- The insulating shaft that swings three copper blades together in a 600 V, 60 A switch.
- Heights are from the middle blade. Blades, 14 x 3 mm in section, cross the axis at -48, 0 and +48 mm.
- It is laid from the front into slots 19.4 mm wide, in four insulating barriers, 3.3 mm thick there, at -72, -24, +24 and +72 mm. The lowest barrier must also locate it in height. A steel ring with a 19.3 mm bore holds it at 94 to 97 mm.
- Arc gas must be hindered from passing through the slots.
- A steel drive pin, 8 mm in diameter, crosses it at 82 mm. Seen from above, it points away from the blade tips, 25 degrees clockwise from their line. An upright 3 x 20 mm pin, 5 mm behind the axis, keeps it in.
- A fork pushes the drive pin 21.5 mm from the axis, with up to 970 N. A spring throws it up to 55 degrees against stops, 10,000 times.
- A crank shaft passes over it: its axis lies at 112 mm, and its corners reach down to 104.5 mm. Yearly need: 2,000.

This part must insulate between phases and take hammering, so it is compression moulded from SMC, whose long fibres bear blows better than short-fibre compounds.

- **Shaft, 19 mm.** The fork's torque is 970 x 0.0215 = 21 Nm, or 16 MPa in the plain necks. The drive pin's hole is worse off: an estimated 65 of about 80 MPa at each blow, still to be tested.
- **Hubs, 28 mm.** They leave nearly 7 mm of material on each side of a blade, and the same diameter surrounds the drive pin.
- **Collars, 28 mm.** They stand on both sides of every barrier and overlap its slot, in the way of arc gas. The lowest pair sits astride its barrier and sets the height.
- **Moulding.** The mould parts through the axis, so its halves core the blade slots, which are narrowest in the middle. A slide cores the upright 3.4 mm hole. The 8.1 mm drive hole lies 25 degrees off the mould's pull, so it is drilled.
- **Fillets, 1.5 mm**, ease the steps between shaft and hubs.

The part in CadQuery (millimetres):

```python
"""Rotor. Own z runs up from the middle pole, and the blades lie along own x."""

from math import cos, radians, sin, tan
import cadquery as cq

PLATE = 3
DRAFT, PLAY = 1, 0.3
PIVOT = (100, 211)
PITCH, MIDDLE = 48, 99
POLES = (-PITCH, 0, PITCH)
BARRIERS = [k * PITCH / 2 for k in (-3, -1, 1, 3)]
ROTOR_D = 19
HUB_D = 28
SWING = 50
PIN_DROP = 30
PIN_HOLE = 8.1
CROSS_HOLE = (3.4, 27)
CROSS_PIN_BACK = 5
BLADE_W = 14


def polar(r, angle, about=(0, 0)):
    return about[0] + r * cos(radians(angle)), about[1] + r * sin(radians(angle))


PIN_Z = PIVOT[1] - PIN_DROP - MIDDLE
ROTOR_HEAD, ROTOR_END = PIN_Z + 11, PIN_Z + 16


def cross_pin_core():
    d, deep = CROSS_HOLE
    return (
        cq.Workplane("XY", origin=(*CROSS_PIN_AT, ROTOR_END - deep))
        .circle(d / 2)
        .extrude(2 * deep, taper=-DRAFT / 2)
    )


PIN_PLACE = cq.Plane(origin=(0, 0, PIN_Z), xDir=(0, 0, -1), normal=(*polar(1, -SWING / 2), 0))
CROSS_PIN_AT = polar(-CROSS_PIN_BACK, -SWING / 2)
pin_hole = True

foot = [(BARRIERS[0] + k, BARRIERS[0] + k + 3.6) for k in (-5.5, 1.9)]  # astride the lowest barrier, these locate it
collars = [(v + k, v + k + 3) for v in BARRIERS[1:] for k in (-6.5, 3.5)]  # against arc gas
hubs = [*foot, *collars[:-1], *[(v - 8, v + 8) for v in POLES], (collars[-1][0], ROTOR_HEAD)]

slope = tan(radians(3 * DRAFT))
outline = []
for low, high in sorted(hubs):
    outline += [
        (ROTOR_D / 2, low + ROTOR_D / 2 * slope),
        (HUB_D / 2, low + HUB_D / 2 * slope),
        (HUB_D / 2, high - HUB_D / 2 * slope),
        (ROTOR_D / 2, high - ROTOR_D / 2 * slope),
    ]
start = (0, foot[0][0])  # the lowest hub closes the end of the shaft
outline = [start, *outline[1:], (ROTOR_D / 2, ROTOR_END - ROTOR_D / 2 * slope), (0, ROTOR_END), start]
profile = (
    cq.Sketch()
    .polygon(outline)
    .vertices(cq.selectors.BoxSelector((1, foot[1][1], -1), (HUB_D / 2 - 1, ROTOR_HEAD - 1, 1)))
    .fillet(1.5)
)
rotor = cq.Workplane("XZ").placeSketch(profile).revolve(360, (0, 0, 0), (0, 1, 0))

slot_w, slot_h = BLADE_W + PLAY, PLATE + PLAY
reach = HUB_D / 2 + 1
spread = 2 * reach * tan(radians(DRAFT / 2))
for way in (-1, 1):  # the blades' slots are narrowest in the middle
    for v in POLES:
        slot = (
            cq.Workplane("YZ", origin=(0, 0, v))
            .rect(slot_w, slot_h)
            .workplane(offset=way * reach)
            .rect(slot_w + spread, slot_h + spread)
            .loft()
        )
        rotor = rotor.cut(slot)

rotor = rotor.cut(cross_pin_core())
if pin_hole:
    rotor = rotor.cut(cq.Workplane(PIN_PLACE).circle(PIN_HOLE / 2).extrude(HUB_D, both=True))

result = rotor
```
